Close the top of a servo's gearbox, and hold the upper ends of what turns in it. Take the seam with the body as z = 0, x towards the output, in mm.

- The body is 23×12 there, plus two mounting ears flush with the seam, 32.2 over both, which stay uncovered. It has a recess of 22×11, 1.5 deep, its corners cut off.
- The gears reach z 3.5. The widest are Ø9.66 at x −5.8 and Ø9.54 at x 5.95.
- Two fixed pins end at z 4.8: Ø1.005 at x −5.8 and Ø1.205 at x 0.
- A bearing, Ø8×2, sits on the output shaft at x 5.95, from z 3.9 to 5.9. The shaft goes on up, Ø5.
- Four M1.2 thread-forming screws come from below on 21×9.8 and reach z 4.1.
- The arm turns above z 7.5.

The bearing pushes sideways with up to 246 N at stall. The cover must come off by hand for gear changes. Dry use, 10,000 a year.

The cover locates a bearing and two pins at once, so all three seats are milled in one set-up from below. The roof and boss follow from above. It is 6061-T6, anodised.

To come off by hand, it slides: 0.01 mm of play on the bearing, 0.015 mm on the pins, with lead-ins on every seat. The bearing stands higher than the 5.3 mm roof, so a boss of 9.8 mm carries it up to z 6.6, with 0.9 mm of wall and a 0.6 mm rim above the bearing.

The gear room is a slot, 10 mm wide and 3.6 mm high, which leaves the gears 0.1 mm of end play. Lips 0.5 mm deep register in the body's recess with 0.03 mm a side. They stop at x ±10, as at the ends they would be only 0.02 mm thick. The screws form their threads in 1.05 mm pilots, 4.6 mm deep, so they don't bottom.

CAD program (CadQuery, mm):

```python
"""Gear cover."""

from math import radians, sqrt, tan
import cadquery as cq

PIN_A_X = -5.8
PIN_B_X = 0
OUTPUT_X = 5.95
LENGTH, WIDTH, HEIGHT, CORNER_R = 23, 12, 27, 0.8
TOP_Z = 21.7
LEAD_IN, LEAD_IN_ANGLE, PIN_LEAD_IN = 0.3, 30, 0.15  # on seats and lips; at 45 degrees on holes for pins and screws
LEAD_IN_W = LEAD_IN * tan(radians(LEAD_IN_ANGLE))
SCREW_PITCH = (21, 9.8)
RECESS_L = 22
RECESS_W = 11
RECESS_CORNER = 2.45
RECESS_R = 2.5
REGISTER_PLAY = 0.06
COVER_H, COVER_CHAMFER = HEIGHT - TOP_Z, 0.5
ROOM_W, ROOM_H = 10, 3.6
COVER_LIP_H, COVER_LIP_L = 0.5, 20
BOSS_D, BOSS_WALL, BOSS_CHAMFER, SHAFT_HOLE_D = 9.8, 0.6, 0.3, 6
SOCKET_PLAY, END_PLAY, SEAT_PLAY = 0.02, 0.1, 0.01  # the cover slides over both pins and the upper bearing
COVER_PILOT_D, COVER_PILOT_L = 1.05, 4.6
UPPER_BEARING_D, UPPER_BEARING_W = 8, 2
UPPER_SEAT_D = UPPER_BEARING_D + SEAT_PLAY
PIN_A_D, PIN_B_D, PIN_TOP_Z = 1, 1.2, 26.5
PINS = [(PIN_A_X, PIN_A_D), (PIN_B_X, PIN_B_D)]
SHAFT_Z = 14.8
COLLAR_Z = 10.6
COLLAR_T = 0.2
JOURNAL_Z = COLLAR_Z + COLLAR_T
RELIEF_Z = JOURNAL_Z + UPPER_BEARING_W
BOSS_H = SHAFT_Z + RELIEF_Z + END_PLAY - TOP_Z + BOSS_WALL


def recess_corners(grown=0):
    """The gear recess is a rectangle whose corners are cut off to pass the case screws."""
    x, y, cut = RECESS_L / 2 + grown, RECESS_W / 2 + grown, RECESS_CORNER + grown * (2 - sqrt(2))
    half = [(x, y - cut), (x - cut, y), (cut - x, y), (-x, y - cut)]
    return half + [(-u, -v) for u, v in half]


def recess_face(grown=0):
    points = recess_corners(grown)
    return cq.Sketch().polygon(points + points[:1]).vertices().fillet(RECESS_R + grown).reset()


def lead_in(d):
    """The cone that opens a bore's mouth at z = 0; the bore runs up."""
    return cq.Solid.makeCone(d / 2 + LEAD_IN_W, d / 2, LEAD_IN)


def pin_lead_in(d):
    return cq.Solid.makeCone(d / 2 + PIN_LEAD_IN, d / 2, PIN_LEAD_IN)


cover = (
    cq.Workplane("XY")
    .box(LENGTH, WIDTH, COVER_H, centered=(True, True, False))
    .edges("|Z")
    .fillet(CORNER_R)
    .faces(">Z")
    .chamfer(COVER_CHAMFER)
)
boss = cq.Workplane("XY", origin=(OUTPUT_X, 0, 0)).circle(BOSS_D / 2).extrude(BOSS_H)
cover = cover.union(boss).faces(">Z").edges().chamfer(BOSS_CHAMFER)

# Lips that register in the gear recess
lips = recess_face(-REGISTER_PLAY / 2)
lip_foot = cq.Plane(origin=(0, 0, LEAD_IN - COVER_LIP_H), xDir=(1, 0, 0), normal=(0, 0, -1))
lip = (
    cq.Workplane("XY")
    .placeSketch(lips)
    .extrude(LEAD_IN - COVER_LIP_H)
    .union(cq.Workplane(lip_foot).placeSketch(lips).extrude(LEAD_IN, taper=LEAD_IN_ANGLE))
    .intersect(cq.Workplane("XY").box(COVER_LIP_L, WIDTH, COVER_H))
)
cover = cover.union(lip)

# Gear room, bearing seat and pin sockets
room = cq.Workplane("XY", origin=(0, 0, ROOM_H)).slot2D(2 * OUTPUT_X + ROOM_W, ROOM_W).extrude(-COVER_H)
seat = cq.Workplane("XY", origin=(OUTPUT_X, 0, 0)).circle(UPPER_SEAT_D / 2).extrude(BOSS_H - BOSS_WALL)
shaft_hole = cq.Workplane("XY", origin=(OUTPUT_X, 0, 0)).circle(SHAFT_HOLE_D / 2).extrude(2 * BOSS_H)
cover = (
    cover.cut(room)
    .cut(seat)
    .cut(shaft_hole)
    .cut(cq.Workplane(obj=lead_in(UPPER_SEAT_D)).translate((OUTPUT_X, 0, ROOM_H)))
)
for x, d in PINS:
    socket = (
        cq.Workplane("XY", origin=(x, 0, ROOM_H))
        .circle((d + SOCKET_PLAY) / 2)
        .extrude(PIN_TOP_Z + END_PLAY - TOP_Z - ROOM_H)
    )
    mouth = cq.Workplane(obj=pin_lead_in(d + SOCKET_PLAY)).translate((x, 0, ROOM_H))
    cover = cover.cut(socket).cut(mouth)

# Holes for the case screws
screws = cq.Workplane("XY").rarray(*SCREW_PITCH, 2, 2)
cover = cover.cut(screws.circle(COVER_PILOT_D / 2).extrude(COVER_PILOT_L))
for x in (-SCREW_PITCH[0] / 2, SCREW_PITCH[0] / 2):
    for y in (-SCREW_PITCH[1] / 2, SCREW_PITCH[1] / 2):
        cover = cover.cut(cq.Workplane(obj=pin_lead_in(COVER_PILOT_D)).translate((x, y, 0)))

result = cover
```
